Solvent is sprayed downwards in this chamber, in front of a mass spectrometer's inlet. The chamber is also the door that chemists open daily to wipe it out. Positions are from its seating plane, forward, and from the ion axis:

- **Fixed mount:** 112 × 124 mm, with a seal on a 100 mm circle. Its recess, 45 mm in radius, holds the drain.
- **Nebulizer:** 7.95 mm stem, 9 mm forward; its flange sits 62 mm up.
- **Hinge knuckles:** on a face 56 mm left, 0 to 18 mm forward.
- **Latch keeper:** 56 mm right, its screws 15 mm forward, pulled with 198 N.
- **Two windows, glass 28 × 5 mm:** one straight ahead, one on the left, 35 degrees above horizontal.
- **Steel sensor targets:** 48 mm left and right, 35 mm up.
- **Earthing plunger:** 44 mm left, 52 mm down.
- **Shroud:** on posts 46 mm left and right in front, and on sleeves at the upper right corner.

Hot nitrogen, 10 L/min, blows in. The door should hang lightly. 500 a year.

Weight on the hinges decides the metal. The chamber holds about 0.41 L of material: 1.1 kg in aluminium, 3.3 kg in stainless. It is milled from a 6061 block and PTFE coated against solvents and salt.

- **Cavity:** 80 mm across and 48 mm deep. Its lowest line is 5 mm above the mount's recess, so liquid drops off the edge towards the drain.
- **Flange:** 112 × 124 mm like the mount, and 18 mm thick. The nebulizer's 8 mm hole runs down its middle, and its sides take the hinge and latch screws.
- **Walls:** 15 mm at the side and front. The window seats are 11.6 mm deep and leave a 3.4 mm step for glass and seal. M30 × 1.5 threads take clamping rings.
- **Side window:** a flat 31 mm across and 2.3 mm deep gives the round wall an even edge there.
- **Upper right corner:** cut flat, as a seat for the shroud's sleeves.

The seating face has threads for the targets and the plunger. All threads are masked from the PTFE, which insulates: the door is earthed only through the plunger's thread, and with a coated one it could become live.

CAD program (FreeCAD, mm):

```python
"""Spray chamber.

The solid's origin is where the ion axis meets the seating plane, with x right, y up and z forward.
Places are first given in the instrument's axes: x forward, y right, z up.
Finish: PTFE coat, with all threads masked, since the plunger's bare thread earths the door.
"""

import FreeCAD as App
import Part
from FreeCAD import Vector

FWD = Vector(1, 0, 0)
AFT = Vector(-1, 0, 0)
RIGHT = Vector(0, 1, 0)
LEFT = Vector(0, -1, 0)
UP = Vector(0, 0, 1)
PITCH = {2.5: 0.45, 3: 0.5, 4: 0.7, 5: 0.8, 6: 1, 8: 1.25, 10: 1, 16: 1.5, 22: 1.5, 30: 1.5}
AXIS_Y, AXIS_Z = 60, 303  # the ion axis


def at(point, way=UP):
    """A place whose z axis looks along way."""
    x_dir = RIGHT if way.x else FWD
    return App.Placement(point, App.Rotation(x_dir, way.cross(x_dir), way, "ZXY"))


def ax(x, y=0, z=0):
    """A point, with y and z counted from the ion axis."""
    return Vector(x, AXIS_Y + y, AXIS_Z + z)


def axial(x):
    return at(ax(x), FWD)


def shift(x, y, z):
    return App.Placement(Vector(x, y, z), App.Rotation())


def turn(axis, angle):
    return App.Placement(Vector(0, 0, 0), App.Rotation(axis, angle))


WALL = 3
SEAT_W = 5
SEAT_D = 1.6
MOUNT_W = 112
MOUNT_H = 124
DOOR_X = 362
RIM_D = 110
EARTH_SPOT = (-44, -52)
TARGETS = [at(ax(DOOR_X, y, 35), AFT) for y in (48, -48)]  # steel screw heads
PLUNGER = at(ax(DOOR_X, *EARTH_SPOT), AFT)  # earths the door on the head of an earthed bolt in the mount
FLANGE_T, CHAMBER_L, CAVITY_D, CAVITY_L = 18, 63, 80, 48
WINDOW_X = 396
WINDOW_RISE = 35
WINDOW_THREAD = 30
WINDOW_SEAT = 11.6
SIGHT_D = 20
SIDE_WINDOW, SPOT_FACE = at(ax(WINDOW_X)) * turn(FWD, 90 - WINDOW_RISE), (31, 2.3)
WINDOWS = [SIDE_WINDOW * shift(0, 0, RIM_D / 2), axial(DOOR_X + CHAMBER_L)]
SHROUD_X = 347
SHROUD_R = 90
SHROUD_DRAFT = 2
WELLS = [(-46, 0), (46, 0)]
POSTS = [at(ax(DOOR_X + CHAMBER_L, *well), FWD) for well in WELLS]
STAY_TURN, STAY_L = -42, 6
STAY = at(ax(SHROUD_X)) * turn(FWD, STAY_TURN) * shift(0, 0, SHROUD_R) * turn(RIGHT, SHROUD_DRAFT)
STAY_SEAT = STAY * shift(24, 0, -WALL - STAY_L)
STAY_SCREWS = [STAY * shift(x, 0, 0) for x in (19.5, 28.5)]
HINGE_T = 12
HINGE_R = 5.5
LUG_H = 12
HINGE_Y = -MOUNT_W / 2 - HINGE_T + HINGE_R
HINGES = [at(ax(DOOR_X, HINGE_Y, z)) for z in (-60, -6)]
KNUCKLE_SCREWS = [h * at(Vector(11, -HINGE_R, LUG_H + z), LEFT) for h in HINGES for z in (5, 15)]
LATCH = at(ax(353, MOUNT_W / 2), RIGHT)
BAIL_REACH = 17
KEEPER_SCREWS = [LATCH * shift(BAIL_REACH + 7, y, 1) for y in (-5, 5)]
NEBULIZER = at(ax(371, 0, MOUNT_H / 2))
STEM_D = 8
NEBULIZER_SCREWS = [NEBULIZER * shift(0, y, 3) for y in (-12, 12)]


def within(place, spot):
    """A spot of the product, as the piece at place sees it."""
    return (place.inverse() * spot).toMatrix()


def holes(body, place, spots, d, depth):
    for spot in spots:
        drill = Part.makeCylinder(d / 2, depth, Vector(0, 0, -depth))
        body = body.cut(drill.transformed(within(place, spot)))
    return body


def tapped(body, place, spots, d, screw):
    """Blind threads for screws of that length: two pitches of spare thread, two more of core hole."""
    body = holes(body, place, spots, d, screw + 2 * PITCH[d])
    return holes(body, place, spots, d - PITCH[d], screw + 4 * PITCH[d])


place = axial(DOOR_X)
body = Part.makeBox(MOUNT_W, MOUNT_H, FLANGE_T, Vector(-MOUNT_W / 2, -MOUNT_H / 2, 0))
corners = [e for e in body.Edges if e.BoundBox.ZLength > FLANGE_T / 2]
body = body.makeFillet(2, corners)
body = body.fuse(Part.makeCylinder(RIM_D / 2, CHAMBER_L)).removeSplitter()
body = body.cut(Part.makeCylinder(CAVITY_D / 2, CAVITY_L))
body = holes(body, place, WINDOWS[:1], *SPOT_FACE)
body = holes(body, place, WINDOWS, WINDOW_THREAD, 9)
body = holes(body, place, WINDOWS, WINDOW_THREAD - 1.5, WINDOW_SEAT)
body = holes(body, place, WINDOWS, SIGHT_D + SEAT_W, WINDOW_SEAT + SEAT_D)
body = holes(body, place, WINDOWS, SIGHT_D, 20)
body = holes(body, place, [NEBULIZER], STEM_D, 25)
body = holes(body, place, [NEBULIZER], STEM_D + SEAT_W, SEAT_D)
body = tapped(body, place, NEBULIZER_SCREWS, 3, 8)
body = tapped(body, place, KNUCKLE_SCREWS, 4, 20)
body = tapped(body, place, KEEPER_SCREWS, 3, 6)
body = tapped(body, place, [*TARGETS, *POSTS, PLUNGER], 4, 8)
body = holes(body, place, [PLUNGER], 4 - PITCH[4], FLANGE_T)
flat = Part.makeBox(30, 20, STAY_L, Vector(-15, -10, 0))  # a flat on the corner, for the shroud's stays
body = body.cut(flat.transformed(within(place, STAY_SEAT)))
body = tapped(body, place, STAY_SCREWS, 3, 16)

result = body.removeSplitter()
Part.show(result)
```
